We need the fixed toothed plate of a ratchet hand brake lever. Datum: the lever's pivot axis, x to the rear, y up, angles from x.

- Pivot: a bush of 11.85 mm diameter turns in the plate.
- The lever's two side plates run 4.4 mm apart, astride it.
- Pawl: its pin is 70.6 mm from the pivot, at 60.9° with the lever down. Its nose, rounded to 0.7 mm with flanks 69° apart, trails the pin and then lies at 47°. Lifting the nose for release also swings it back by about 2.5°. The pawl's hub leaves a radius of 62 mm free.
- The lever swings up 69.6° and needs at least 10 holding positions.
- Lower stop: a 6 mm spring pin at (34.8, 25.1), loaded with 1.1 kN.
- Foot: welded on a 6 mm base plate whose top is at y = -4 and whose front edge, at x = 23, must locate it.
- Tooth load: 850 N. Open to dirt and rain; 50,000 a year.

Hard teeth and a weldable foot are wanted in one plate. So it is 16MnCr5, 4 mm thick, blanked with a close die. All but the teeth is stopped off before carburising, which gives 55 HRC and a 0.4 mm case on the teeth only. The pivot and stop holes are reamed; the stop pin bears on its hole with 46 MPa.

Thirteen teeth at 5.6° put 12 holding positions inside the swing. Each locking face leans 20° from the radius, so its push passes about 3 mm inside the pawl's pin and draws the nose in. The long backs let the nose climb as the lever rises. Tips and roots are rounded to 0.5 mm. The first gap is 3° longer, because the nose swings back as it lifts and would otherwise foul with the lever down.

At the foot a step reaches below the base. Its face leans 10°, so it touches the plate's lower edge and its inner corner stays clear.

The part in FreeCAD (millimetres):

```python
"""Sector."""

from math import atan2, cos, degrees, hypot, radians, sin, tan
import FreeCAD as App
import Part
from FreeCAD import Vector

PLATE = 4  # the sector's thickness
BASE_START, BASE_DROP = 23, 4
BASE_THICK = 6
TIP_R, ROOT_R, RIM_R, TOOTH_ROUND = 60, 56.5, 59, 0.5
LAST_TOOTH, TOOTH_PITCH, TOOTH_LEAN = 119, 5.6, 1.3  # degrees; the lean is from a locking face's root to its tip
TEETH = 13
RUN_OUT = 3  # the first gap is longer, so that the pawl lifts with the lever on its stop
RIM_END, SECTOR_TOE, SECTOR_HEEL, SECTOR_DROP = 14, 50.5, -12, 14
STEP_LEAN = 10  # degrees; the step's face locates the base by its lower edge, and its corner stays clear
STOP_D = 6
STOP_ALONG = 40
HANDLE_TILT, ARM_ANGLE = 3.5, 53.5
ARM_WIDTH = 25
PIVOT_HOLE = 12
FIRST_ROOT = LAST_TOOTH - TEETH * TOOTH_PITCH + TOOTH_LEAN


def polar(radius, angle, origin=(0, 0)):
    return origin[0] + radius * cos(radians(angle)), origin[1] + radius * sin(radians(angle))


def turned(point, angle):
    return polar(hypot(*point), degrees(atan2(point[1], point[0])) + angle)


def rounded(corners):
    """A closed outline from corners (x, y, radius)."""
    points = [Vector(x, y, 0) for x, y, _ in corners]
    arcs = []
    for i, (_, _, radius) in enumerate(corners):
        corner = points[i]
        back = (points[i - 1] - corner).normalize()
        ahead = (points[(i + 1) % len(points)] - corner).normalize()
        half = back.getAngle(ahead) / 2
        start = corner + back * (radius / tan(half))
        middle = corner + (back + ahead).normalize() * (radius / sin(half) - radius)
        end = corner + ahead * (radius / tan(half))
        arcs.append((start, middle, end))
    edges = []
    for i, (start, middle, end) in enumerate(arcs):
        edges.append(Part.LineSegment(arcs[i - 1][2], start).toShape())
        edges.append(Part.Arc(start, middle, end).toShape())
    return Part.Wire(edges)


STOP_AT = turned((STOP_ALONG, -(ARM_WIDTH + STOP_D) / 2), HANDLE_TILT + ARM_ANGLE)
pivot_hole = PIVOT_HOLE
stop_hole = STOP_D

rim_start = FIRST_ROOT - RUN_OUT - TOOTH_LEAN
half_rim = (rim_start - RIM_END) / 2
lip, nook = (BASE_START + (drop - BASE_DROP - BASE_THICK) * tan(radians(STEP_LEAN)) for drop in (SECTOR_DROP, BASE_DROP))
corners = [(SECTOR_HEEL, -SECTOR_DROP, 10), (lip, -SECTOR_DROP, 2), (nook, -BASE_DROP, 1), (SECTOR_TOE, -BASE_DROP, 1),
           (*polar(RIM_R, RIM_END), 2), (*polar(RIM_R / cos(radians(half_rim)), RIM_END + half_rim), RIM_R - 5),
           (*polar(RIM_R, rim_start), TOOTH_ROUND), (*polar(ROOT_R, FIRST_ROOT - RUN_OUT), TOOTH_ROUND)]
for k in range(TEETH):
    root = FIRST_ROOT + k * TOOTH_PITCH
    corners += [(*polar(ROOT_R, root), TOOTH_ROUND), (*polar(TIP_R, root + TOOTH_PITCH - TOOTH_LEAN), TOOTH_ROUND)]

result = Part.Face(rounded(corners)).extrude(Vector(0, 0, PLATE))
result = result.cut(Part.makeCylinder(pivot_hole / 2, PLATE))
result = result.cut(Part.makeCylinder(stop_hole / 2, PLATE, Vector(*STOP_AT, 0)))
Part.show(result)
```
